We need the member that forms one side of an underwater vehicle's open frame: the skid it stands on and the uprights at bow and stern. Measure z up from the deck and y from mid-length, bow negative.

Both uprights are centred at y = ±338. Corner plates lie on their tops at z = 352.5. Cross members and a top rail meet them at z = 340. A lower rail at z = 70 runs from the stern upright to y = −313 at the bow, where the member must already be curving under. The cross members and rails have ends saddled for a 25 mm round, and all these neighbours are welded on. Nothing may hang below z = 0.

The vehicle weighs 100 kg and stands on two of these. If it is set on an edge, half the weight can bear at mid-length. It lives in seawater to 400 m and slides over decks. Twenty a year.

The neighbours' saddles fix a 25 mm round. A sealed tube would have to resist 4 MPa, so I let it flood: one 4 mm hole underneath at mid-length, and one through both walls of each upright at z = 316, to vent.

One length of 316 tube, mandrel-bent, makes skid and uprights without a weld on the sliding face. The bow bend has a 135 mm radius, so that the skid rides over edges; its centre line passes within 1 mm of y = −313 at z = 70, where the lower rail lands. The stern bend is 45 mm, which keeps the skid long. At under twice the diameter it needs the mandrel.

The wall is 2 mm. Half the weight at mid-span gives 490 × 676 / 4 = 83 N m. At the section weakened by the drain hole, about 645 mm³, that is 130 MPa, with the ends taken as free to turn. Annealed 316 yields at about 205 MPa, so a hard drop on an edge remains to be tested.

The part in CadQuery (millimetres):

```python
"""Side loop, drawn flat: x here is the brief's y (bow negative), y here is the brief's z (up from the deck), and z runs across the vehicle."""

import cadquery as cq

SIDES = (-1, 1)  # bow, stern
TUBE = 25
TUBE_WALL = 2
DRAIN = 4
SHORT_DRAIN_AT = 24
END_Y = 338
TOP_Z = 340
BOW_BEND, STERN_BEND = 135, 45
FRAME_TOP = TOP_Z + TUBE / 2

LOOP_LINE = (
    cq.Workplane("XY")
    .moveTo(-END_Y, FRAME_TOP)
    .lineTo(-END_Y, TUBE / 2 + BOW_BEND)
    .tangentArcPoint((-END_Y + BOW_BEND, TUBE / 2), relative=False)
    .lineTo(END_Y - STERN_BEND, TUBE / 2)
    .tangentArcPoint((END_Y, TUBE / 2 + STERN_BEND), relative=False)
    .lineTo(END_Y, FRAME_TOP)
)

piece = (
    cq.Workplane("XZ", origin=(-END_Y, FRAME_TOP, 0))
    .circle(TUBE / 2)
    .circle(TUBE / 2 - TUBE_WALL)
    .sweep(LOOP_LINE)
)

side_drains = (
    cq.Workplane("XY", origin=(0, 0, -TUBE / 2))
    .pushPoints([(s * END_Y, TOP_Z - SHORT_DRAIN_AT) for s in SIDES])
    .circle(DRAIN / 2)
    .extrude(TUBE)
)
bottom_drain = cq.Workplane("XZ").circle(DRAIN / 2).extrude(-TUBE / 2)

result = piece.cut(side_drains).cut(bottom_drain)
```
